Design the piston for an 18 mm air cylinder that closes a gripper at up to 10 bar, 4,000 a year. With the bore's floor as datum, it rests on the floor at home, moves 15 mm forward and must then meet a stop 32.5 mm from the floor. It carries a U-cup seal of 18 x 12 x 2.55 mm, a slit wear ring of 18 x 16 x 4 mm and a slit magnet ring of 17.5 x 15 x 4 mm, which a switch has to find between 10 and 26 mm from the floor when the stroke is complete; a 5.95 mm rod with a 6 mm long M4 stud is screwed and glued into its front, and a return spring of 12 mm outside diameter pushes on it and needs as much length as it can get.

The stop and the stroke fix the length: 32.5 - 15 = 17.5 mm. The piston is turned from 6061-T6, which is light and doesn't shield the magnet.

Its lands are 17.6 mm, 0.2 mm clear of the bore all round, so only the seal and the wear ring touch. The seal sits nearest the air. The wear ring sits at the far end, where the distance between the two steadies the piston best. The magnet lies between them, with its middle about 8 mm from the air face. That puts it at 23 mm when the stroke ends, within the switch's reach.

The crown is 6 mm thick, enough for the whole M4 stud. The tapped hole runs through to the air face, so the glue has to be a threadlocker that fills the thread all round and seals it as well as locking it. In front of it a 12.4 mm pocket, 11.5 mm deep, takes the spring inside the piston's own length and guides it. The wall left under the magnet groove is 1.3 mm. The skirt's end is the forward stop.

The model, in FreeCAD:

```python
"""Block piston."""

import FreeCAD as App
import Part
from FreeCAD import Vector

EDGE = 0.3                      # broken edges and lead-ins
M4 = 4
BLOCK_BORE = 18
ROUND_BORE = 16
PISTON_L = {BLOCK_BORE: 17.5, ROUND_BORE: 12}
PISTON_CROWN, PISTON_PLAY, PISTON_LAND = 6, 0.4, 1.5        # only the wear ring and the seal touch the bore
SEAL_GROOVE_W, SEAL_SECTION = 3, 3                          # groove for a Z8 seal
RING_W = 4
RING_FLOAT = 0.2
WEAR_RING_T = 1
MAGNET_AT = 6
MAGNET_ID = 15
SPRING_POCKET_D = 12.4
WEAR_RING_AT = {bore: length - PISTON_LAND - RING_W - RING_FLOAT for bore, length in PISTON_L.items()}


def piston_grooves(bore):
    """Start, width and root diameter of each groove, by what lies in it."""
    grooves = {"seal": (PISTON_LAND, SEAL_GROOVE_W, bore - 2 * SEAL_SECTION), "wear ring": (WEAR_RING_AT[bore], RING_W + RING_FLOAT, bore - 2 * WEAR_RING_T)}
    return {**grooves, "magnet": (MAGNET_AT, RING_W + RING_FLOAT, MAGNET_ID)} if bore == BLOCK_BORE else grooves


def countersunk_hole(radius, top, depth):
    """A hole down from the height top, with a 90 degree lead-in."""
    sink = radius + EDGE
    hole = Part.makeCylinder(radius, depth, Vector(0, 0, top - depth))
    return hole.fuse(Part.makeCone(0, sink, sink, Vector(0, 0, top - sink)))


bore = BLOCK_BORE

part = Part.makeCylinder((bore - PISTON_PLAY) / 2, PISTON_L[bore])
part = part.makeChamfer(EDGE, [e for e in part.Edges if isinstance(e.Curve, Part.Circle)])
for at, width, root in piston_grooves(bore).values():
    ring = Part.makeCylinder(bore, width, Vector(0, 0, at))
    part = part.cut(ring.cut(Part.makeCylinder(root / 2, width, Vector(0, 0, at))))
part = part.cut(countersunk_hole(SPRING_POCKET_D / 2, PISTON_L[bore], PISTON_L[bore] - PISTON_CROWN))
part = part.cut(countersunk_hole(M4 / 2, PISTON_CROWN, PISTON_CROWN))

result = part.removeSplitter()
Part.show(result)
```
